- Holds a camera arm's shoulder motor and gear on top of a turning column.
- Datum: the column's lid at z = 0, Ø104, centred on x = y = 0. The shoulder axis runs along y at z = 52.
- Motor: 60 mm square, mounting face at y = 5, body toward −y. Pilot Ø30 × 6; four M4 threads on Ø69 at 45°.
- Gear: flange Ø93, face at y = 15, body toward +y. Pilot Ø56 × 3; eight M5 on Ø82, the first at 22.5°, screwed from the motor's side. It covers the motor's screws.
- Lid: M5 threads at x = ±36, y = −5.5 and −17.5; 4 mm dowels at x = ±26, y = −22.
- The arm must lift off with this part, using a driver from above.
- Load about the shoulder axis: 64 Nm held, 124 Nm in a brake stop.
- Dry indoor use; hands touch it. 100 a year.

Motor and gear share one axis, so both seats belong in one wall. I mill the part from a 6061-T6 block and cut both pilots and all the wall's bolt holes in the same set-up.

The wall fills the 10 mm between the two faces. Its 48 mm radius just covers the gear's 46.5 mm flange, and it runs straight down to the lid at full width, so the torque acts in its stiff plane. The M4 heads sink into 4.5 mm counterbores, because the gear's flange lies over them.

A 6 mm foot reaches out under the motor. Its screws stand at x = ±36, where a 9.5 mm button head clears the motor's side by 1.25 mm and a driver comes straight down. In a stop, 124 Nm over 72 mm and two screws a side is about 860 N each. The dowels bring the arm back to the same place. Tumbling breaks the edges, and the part is anodised.

The model, in CadQuery:

```python
"""Shoulder bracket."""

import cadquery as cq

SHOULDER_Z = 210
MOUTH = 0.3
CLEAR = {2: 2.4, 2.5: 2.9, 3: 3.4, 4: 4.5, 5: 5.5, 6: 6.6}
DOWEL_D = 4


def grid(dx, dy, x=0, y=0):
    return [(x + i * dx / 2, y + j * dy / 2) for i in (-1, 1) for j in (-1, 1)]


BOLTS, BOLT_START = 8, 22.5  # screws in the gear's case, and the angle of the first
CASE_PCD, PILOT_D, PILOT = 82, 56, 3  # CSG-20-2UH-LW
SCREW_PCD = 69
WALL = 10  # between the motor and its reducer
MOTOR_PILOT_D = 30

COLUMN_TOP = 150
LID = 8
DECK_Z = COLUMN_TOP + LID
BRACKET_SCREWS = grid(72, 12, 0, -11.5)  # beside the motor: the bracket lifts off with the whole arm on it, and frees the lid
BRACKET_DOWELS = [(-26, -22), (26, -22)]
BRACKET_R, BRACKET_Y, BRACKET_FOOT, BRACKET_FOOT_R, BRACKET_TOE = 48, 5, 6, 50.5, -44
BRACKET_AXIS = SHOULDER_Z - DECK_Z
bracket_front = cq.Workplane("XZ", origin=(0, BRACKET_Y, BRACKET_AXIS))
bracket_back = cq.Workplane(cq.Plane((0, BRACKET_Y + WALL, BRACKET_AXIS), (1, 0, 0), (0, 1, 0)))

plate = (
    bracket_front
    .moveTo(-BRACKET_R, -BRACKET_AXIS)
    .lineTo(BRACKET_R, -BRACKET_AXIS)
    .lineTo(BRACKET_R, 0)
    .threePointArc((0, BRACKET_R), (-BRACKET_R, 0))
    .close()
    .extrude(-WALL)
)
foot = (
    cq.Workplane("XY")
    .circle(BRACKET_FOOT_R)
    .extrude(BRACKET_FOOT)
    .intersect(
        cq.Workplane("XY", origin=(0, BRACKET_TOE, 0))
        .box(2 * BRACKET_R, BRACKET_Y - BRACKET_TOE, BRACKET_FOOT, centered=(True, False, False))
    )
)
bracket = plate.union(foot)

# Round seats with their lead-ins
bracket = (
    bracket
    .copyWorkplane(bracket_back)
    .circle(PILOT_D / 2)
    .cutBlind(-PILOT)
    .faces(">Y")
    .edges(cq.selectors.RadiusNthSelector(0))
    .chamfer(MOUTH)
    .copyWorkplane(bracket_front)
    .cskHole(MOTOR_PILOT_D, MOTOR_PILOT_D + 2 * MOUTH, 90, depth=WALL)
)

# Screws of the motor and of the gear's case
bracket = (
    bracket
    .copyWorkplane(bracket_back)
    .polarArray(SCREW_PCD / 2, 45, 360, 4)
    .cboreHole(CLEAR[4], 8, 4.5, depth=WALL)
    .copyWorkplane(bracket_back)
    .polarArray(CASE_PCD / 2, BOLT_START, 360, BOLTS)
    .hole(CLEAR[5], depth=WALL)
)

# Screws and dowels of the foot
bracket = (
    bracket
    .copyWorkplane(cq.Workplane("XY"))
    .pushPoints(BRACKET_SCREWS)
    .circle(CLEAR[5] / 2)
    .cutBlind(BRACKET_FOOT)
    .copyWorkplane(cq.Workplane("XY"))
    .pushPoints(BRACKET_DOWELS)
    .circle((DOWEL_D + 0.03) / 2)
    .cutBlind(BRACKET_FOOT)
)

result = bracket
```
